- **Job:** hold the two bearings of a hanging, slowly turning spindle, and pass its load to a sheet-steel floor.
- **Bearings:** two of 80 mm outside diameter and 16 mm width with 1 mm corners, 55 mm between centres. They go in from above, with a spacer 79.8 mm across and 39 mm long between their outer rings.
- **Floor:** 3 mm sheet with a 92.6 mm hole. Its top lies 10 mm below the upper bearing's top face. Four M6 screws come from below at radius 53 mm, at 45 degrees and every 90.
- **Retaining plate on top:** four M4 at radius 53 mm, at 0 degrees and every 90.
- **Two brake springs on top:** M3 pairs at radii 52.8 and 55.3 mm, at 30.2 and 22.1 degrees, and opposite.
- **Below:** a cover's centring ring, 73.7 mm across, enters 4 mm from underneath. A 55 mm tube turns inside it.
- **Load:** 1,200 N downward with 60 N m of tilt. Dry rooms, 300 a year.

Everything here is concentric, so the housing is turned, from thick 6061 tube. Both bearing seats are bored to 80 mm in one pass, which keeps them in line.

The downward load should not hang on the housing's screws. The lower bearing therefore rests on a lip 9.5 mm thick with a 74 mm bore. The ring of contact, from 74 to 78 mm, has 477 mm², so 1,200 N presses with 2.5 MPa. At the top a flange, 118 mm across and 10 mm thick, stands on the floor, and the M6 screws only hold it down.

The tilt gives 60 / 0.055 = 1,090 N across each seat, backed by a 6 mm wall.

The lip's bore also receives the cover's ring with 0.15 mm all round, and a 1.5 mm chamfer leads it in. All tapped holes lie outside the 92 mm body, so they pass straight through the flange.

The model, in OpenSCAD:

```openscad
// Bearing housing. z = 0 is its lower end; the upper bearing's top face lies at z = 80.5, flush with the flange.

$fn = 180;
eps = 0.01;

LEAD_IN = 0.5;
BEARING_D = 80;
BEARING_W = 16;
BEARING_SPAN = 55;
HOUSING_D = 92;
LIP_D = 74;
LIP_L = 9.5;
LIP_LEAD_IN = 1.5;
HOUSING_L = LIP_L + BEARING_SPAN + BEARING_W;
HOUSING_FLANGE_D = 118;
HOUSING_FLANGE_T = 10;
HOUSING_HOLE_R = 53;
// brake springs: azimuths, distance from the axis to their middle line, and place of their first bend along the tangent
LEAF_AT = [45, 225];
LEAF_R = 51;
LEAF_ROOT = -8;
LEAF_SCREW_X = [-5.5, -13.5];

// outlines as [diameter, height]
HOUSING_BODY = [
    [HOUSING_D - 2, 0],
    [HOUSING_D, 1],
    [HOUSING_D, HOUSING_L - HOUSING_FLANGE_T],
    [HOUSING_FLANGE_D - 1, HOUSING_L - HOUSING_FLANGE_T],
    [HOUSING_FLANGE_D, HOUSING_L - HOUSING_FLANGE_T + LEAD_IN]
];
HOUSING_RIM = [
    [HOUSING_FLANGE_D, HOUSING_L - LEAD_IN],
    [HOUSING_FLANGE_D - 1, HOUSING_L]
];
HOUSING_BORE = [
    [BEARING_D + 1.6, HOUSING_L],
    [BEARING_D, HOUSING_L - 0.8],
    [BEARING_D, LIP_L],
    [LIP_D, LIP_L],
    [LIP_D, LIP_LEAD_IN],
    [LIP_D + 2 * LIP_LEAD_IN, 0]
];

function polar(radius, azimuth) = radius * [cos(azimuth), sin(azimuth)];

// The point that lies 'out' from the axis at an azimuth, and 'along' the tangent there, anticlockwise.
function on_wall(azimuth, out, along) = polar(out, azimuth) + polar(along, azimuth + 90);

HOUSING_SCREWS = [for (k = [0:3]) polar(HOUSING_HOLE_R, 45 + 90 * k)];
CAP_SCREWS = [for (k = [0:3]) polar(HOUSING_HOLE_R, 90 * k)];
LEAF_SCREWS = [for (a = LEAF_AT, x = LEAF_SCREW_X) on_wall(a, LEAF_R, LEAF_ROOT + x)];

module half_section(outline) {
    polygon([for (p = outline) [p[0] / 2, p[1]]]);
}

// Holes through the flange
module flange_holes(places, d) {
    for (p = places)
        translate([p[0], p[1], HOUSING_L - HOUSING_FLANGE_T - eps])
            cylinder(d = d, h = HOUSING_FLANGE_T + 2 * eps);
}

module housing() {
    difference() {
        rotate_extrude()
            half_section(concat(HOUSING_BODY, HOUSING_RIM, HOUSING_BORE));
        flange_holes(HOUSING_SCREWS, 6);  // M6
        flange_holes(CAP_SCREWS, 4);  // M4
        flange_holes(LEAF_SCREWS, 3);  // M3
    }
}

housing();
```
